- The moving side of a small air reservoir that steadies a whistle's pressure. It swings 7 degrees outward from rest.
- Datum: the upright hinge axis, at the reservoir's lower edge.
- The fixed wall opposite is 25 mm high and ends 42.8 mm in front of the axis. Its face is 2.6 mm from the axis, and at rest at least 1.5 mm must stay free between wall and board.
- Hinge: two fixed round eyes, 2.0 mm thick, at heights 8 and 17. They come from behind and end 1.0 mm in front of the axis. Each has a 1.05 mm upright hole.
- A fixed block stands 1.2 mm behind the axis.
- Thin leather is glued round the board's edges.
- Air at 1 kPa; a leaf spring pushes back about 23 mm in front of the axis.
- 36 a year.

The air pushes with only 0.001 x 25 x 42.8 = 1.07 N. Beyond the leaf spring 20 mm of board overhang, with a moment of 5 N mm, which is 0.3 MPa in a 2 mm sheet. So the hinge decides the thickness, not the load. Holes of 1.05 mm drilled edgeways in 2 mm leave 0.47 mm on each side.

With the axis in the middle of the sheet, 1.6 mm stays free to the wall. The outline matches the wall, so the leather runs straight: 25 mm high and 42.8 mm forward. Behind the axis it goes on for 1.0 mm. At 7 degrees that corner reaches 1.1 mm and still clears the block.

Two notches, 2.2 mm high and open at the rear, take the eyes. The pin holes are drilled from the top and bottom edges, 10.5 mm deep, so each just passes its eye. Laser-cut aluminium keeps the board light.

CAD program (build123d, mm):

```python
"""Reservoir board. The hinge axis is the z axis, and the reservoir's lower edge lies at z = 11.3, not at 0."""

from math import dist
from build123d import *

SHAKE = 0.1
BELLOWS_Z = (11.3, 36.3)
LEFT_L = 36.0
HINGE_DEPTH = 10.5
STORE_T = 2.0
STORE_HINGE = 6.8
EYES_Z, EYE_D, EYE_ENDS, HINGE_BORE = (19.3, 28.3), 2.0, (-1.0, 3.6), 1.05
Z = Vector(0, 0, 1)


def side(x):
    """Sketch plane with y to the right and z up; it extrudes along +x."""
    return Plane.YZ.offset(x)


def outline(plane, *points, corner=0):
    """A closed outline; a third value on a point is the radius of the arc that leads to it."""
    with BuildSketch(plane) as sketch:
        with BuildLine():
            for a, b in zip(points, points[1:] + points[:1]):
                if len(b) > 2:
                    RadiusArc(a[:2], b[:2], b[2])
                elif dist(a[:2], b) > 1e-6:
                    Line(a[:2], b)
        make_face()
        if corner:
            fillet(sketch.vertices(), corner)
    return sketch.sketch


def patch(plane, x, y, corner=0):
    return outline(plane, (x[0], y[0]), (x[1], y[0]), (x[1], y[1]), (x[0], y[1]), corner=corner)


def peg(d, at, along, length, mode=Mode.ADD):
    add(Solid.make_cylinder(d / 2, length, Plane(at, z_dir=along)), mode=mode)


def bore(d, at, along, depth):
    peg(d, at, along, depth, Mode.SUBTRACT)


def board(thickness, length, back):
    """A moving board along -y, hinged on z in two eyes."""
    low, high = BELLOWS_Z
    extrude(patch(side(-thickness / 2), (-length, back), BELLOWS_Z), thickness)
    for z in EYES_Z:
        extrude(patch(side(-thickness / 2), (EYE_ENDS[0] - 0.3, back), (z - EYE_D / 2 - SHAKE, z + EYE_D / 2 + SHAKE)), thickness, mode=Mode.SUBTRACT)
    bore(HINGE_BORE, (0, 0, high), -Z, HINGE_DEPTH)
    bore(HINGE_BORE, (0, 0, low), Z, HINGE_DEPTH)


with BuildPart() as p:
    board(STORE_T, LEFT_L + STORE_HINGE, 1.0)

result = p.part
```
